Cable glands at the front of a vehicle's electronics cabinet need a cover of their own, one that comes off while the implement stays on the deck.

Measure forward from the line where this cover meets the main lid, whose edge stops 1 mm short of it. The opening runs from 30 to 95 mm, with half widths of 335 and 320 mm. A foam seal, squeezed from 3 to 2 mm, lies round it and reaches to 122 mm. The seal's outer half width is 362 mm at the line and 335 mm at the front.

The cover lands on M5 nut heads, 10 mm across: eight in a row at 13 mm, evenly over ±349 mm, and four at 107 mm, over ±328 mm. It sees rain, mud and the odd boot. Three a year.

What matters here is that the cover stays flat on its seal and lifts off easily. I use 3 mm aluminium 5052, laser-cut flat and powder coated. It doesn't rust where the coating is scratched.

The outline follows the seal's outer edge: 724 mm wide at the rear, 669 mm at the front and 121 mm deep, with 6 mm corners. It starts 1 mm ahead of the meeting line, which leaves a 2 mm gap to the main lid, so either can be lifted alone.

Twelve 5.5 mm holes match the nuts and give the M5 screws half a millimetre of play. The rear row's screws are 100 mm apart, but the front row's are 218 mm apart. The foam can bow the sheet most there, so that edge needs a look after the first hose test.

CAD program (CadQuery, mm):

```python
"""Front lid. y points forward, and the line where it meets the main lid is at y = 1890; the underside is at z = 0."""

import math
import cadquery as cq

CLEAR = {3: 3.2, 4: 4.5, 5: 5.5, 6: 6.6, 8: 9, 10: 11, 12: 13.5}  # clearance holes
TAIL_Y = 755
HALF_TAIL = 705
TAPER = 12.7
BEARER_Y = 1890
LID_IN, LID_SCREW_IN, LID_Y, LID_T = 85, 95, (836, 2012), 3


def cos(a):
    return math.cos(math.radians(a))


def tan(a):
    return math.tan(math.radians(a))


def steps(first, last, count):
    return [first + (last - first) * k / (count - 1) for k in range(count)]


def evenly(half):
    """The outline that half and its image across x = 0 make."""
    return [*half, *[(-x, y) for x, y in reversed(half)]]


def rail_x(y, inward=0):
    """Where the right rail's outer face, or a line so far inside it, crosses y."""
    return HALF_TAIL - (y - TAIL_Y) * tan(TAPER) - inward / cos(TAPER)


def between_rails(y0, y1, inward):
    return evenly([(rail_x(y0, inward), y0), (rail_x(y1, inward), y1)])


LID_ROWS = {BEARER_Y + 13: 8, LID_Y[1] - 15: 4}
LID_SCREWS = [(x, y) for y, count in LID_ROWS.items() for x in steps(-rail_x(y, LID_SCREW_IN), rail_x(y, LID_SCREW_IN), count)]
y0 = BEARER_Y + 1
y1 = LID_Y[1]

result = (
    cq.Workplane("XY")
    .polyline(between_rails(y0, y1, LID_IN))
    .close()
    .extrude(LID_T)
    .edges("|Z")
    .fillet(6)
    .faces(">Z")
    .workplane(origin=(0, 0, 0))
    .pushPoints(LID_SCREWS)
    .hole(CLEAR[5])
)
```
